This is the front half of a small tilting camera housing, which swings from 15° up to 100° down under a drone's nose. The whole camera weighs 8 g.

Datum: middle of the tilt axis, x right, y ahead, z up, mm. The rear half meets it at y 0 with a mouth 31 × 21, corner radius 5. Two 1.7 mm tapping screws come through the rear half at (−7.5, ±5.4); its seats for this part's fixings face forward at y −3. On the axis, a 3.6 mm servo output leaves to the right and a 5.4 mm bush enters from the left. The yoke's legs stand at x 15.9 and −17.4. The servo, 8.2 high, fills x −0.5 to 13.5 and reaches y 4.1.

The lens module looks ahead through a 7 mm barrel. Its 8.5 mm square holder lies 3.5 to 6 mm behind the front wall's inner face and must sit level, as it sets the horizon. Dry outdoor use; 100,000 a year.

With the joint on the tilt axis, each half forms half of both pivot holes. The servo output is simply closed in, the bush goes in afterwards, and the ABS moulding needs no slides. The holes are 0.2 mm larger than what turns in them.

The body has 1.1 mm walls and tapers from 31 × 21 mm at the joint to 14 × 11.6 mm at the face, 15.3 mm ahead. That leaves room for the servo's nose and for the module behind the lens.

The barrel goes through a 7.1 mm hole, which alone would let the module turn. Two cheeks, 1.2 mm thick, therefore hold the square holder's sides closely and set the horizon.

Two 3.6 mm bosses run back past the joint to the seats at y −3. They are cored 5 mm deep for the screws and sit left of the servo.

CAD program (FreeCAD, mm):

```python
"""Camera front."""

import math
import FreeCAD as App
import Part
from FreeCAD import Vector

BOSS_D = 3.6
PILOT_D = 1.35
CAMERA_WALL = 1.1
CAMERA_FRONT = [(0, 31, 21, 5), (8.8, 30.4, 20.4, 5), (14.2, 26.2, 17, 4), (14.9, 22, 14.6, 4), (15.3, 14, 11.6, 4)]  # depth, width, height, radius
CAMERA_SCREW = (-7.5, 5.4)
BARREL_D = 7
OUTPUT_D = 3.6
BUSH_D = 5.4
HOLDER_W = 8.5
HOLDER_BACK = 6


def outline(y, width, height, radius):
    """A rounded rectangle about the y axis, at depth y."""
    w, h, r = width / 2, height / 2, radius
    m = r * (1 - math.sqrt(0.5))
    bends = [
        ((-w, r - h), (m - w, m - h), (r - w, -h)),
        ((w - r, -h), (w - m, m - h), (w, r - h)),
        ((w, h - r), (w - m, h - m), (w - r, h)),
        ((r - w, h), (m - w, h - m), (-w, h - r)),
    ]
    bends = [[Vector(x, y, z) for x, z in bend] for bend in bends]
    edges = []
    for before, bend in zip(bends[-1:] + bends, bends):
        edges.append(Part.LineSegment(before[2], bend[0]).toShape())
        edges.append(Part.Arc(*bend).toShape())
    return Part.Wire(edges)


def peg(at, d, y0, y1, draft=0.6):
    """A round boss or core pin, d across at y0 and narrowing toward y1."""
    length = abs(y1 - y0)
    return Part.makeCone(d / 2, d / 2 - length * math.tan(math.radians(draft)), length,
                         Vector(at[0], y0, at[1]), Vector(0, math.copysign(1, y1 - y0), 0))


def boss(at, tip, root, d=BOSS_D):
    """A boss d across at its tip, widening toward its root."""
    return peg(at, d + 2 * abs(root - tip) * math.tan(math.radians(0.6)), root, tip)


def pilot(at, mouth, floor):
    """The cored hole for a tapping screw."""
    return peg(at, PILOT_D + 0.04, mouth, floor, 0.55)


def camera_body(rows, inset=0):
    """The front half of the housing, from the tilt axis forward, or a room inset from it."""
    return Part.makeLoft([outline(max(depth - inset, 0), width - 2 * inset, height - 2 * inset, radius - inset)
                          for depth, width, height, radius in rows], True, True)


def cheek(x, width, height, y0, y1, draft):
    """A block about x, width by height at y0 and narrowing back to y1."""
    w, h = width / 2, height / 2
    inset = (y0 - y1) * math.tan(math.radians(draft))
    return Part.makeWedge(x - w + inset, y1, -h + inset, -h, x - w,
                          x + w - inset, y0, h - inset, h, x + w)


def camera_pivots():
    """The holes for the servo's output and the bush."""
    return [Part.makeCylinder((OUTPUT_D + 0.2) / 2, 4, Vector(13, 0, 0), Vector(1, 0, 0)),
            Part.makeCylinder((BUSH_D + 0.2) / 2, 4, Vector(-13, 0, 0), Vector(-1, 0, 0))]


def camera_screws():
    return [(CAMERA_SCREW[0], side * CAMERA_SCREW[1]) for side in (1, -1)]


face = CAMERA_FRONT[-1][0]
cheeks = [cheek(side * (HOLDER_W / 2 + 0.56), 1.2, 6.6, face, face - CAMERA_WALL - HOLDER_BACK + 0.3, 0.55) for side in (1, -1)]

room = camera_body(CAMERA_FRONT, CAMERA_WALL).cut(cheeks + [boss(at, -0.1, face) for at in camera_screws()])
front = camera_body(CAMERA_FRONT).cut(room)
front = front.fuse([boss(at, -3, 1) for at in camera_screws()]).removeSplitter()  # bosses
front = front.cut([pilot(at, -3, 2) for at in camera_screws()])

# lens hole
barrel = Part.makeCylinder((BARREL_D + 0.1) / 2, 2, Vector(0, face, 0), Vector(0, -1, 0))
front = front.cut([barrel, peg((0, 0), 10.4, face, face - 0.1, 45)] + camera_pivots())

result = front.removeSplitter()
Part.show(result)
```
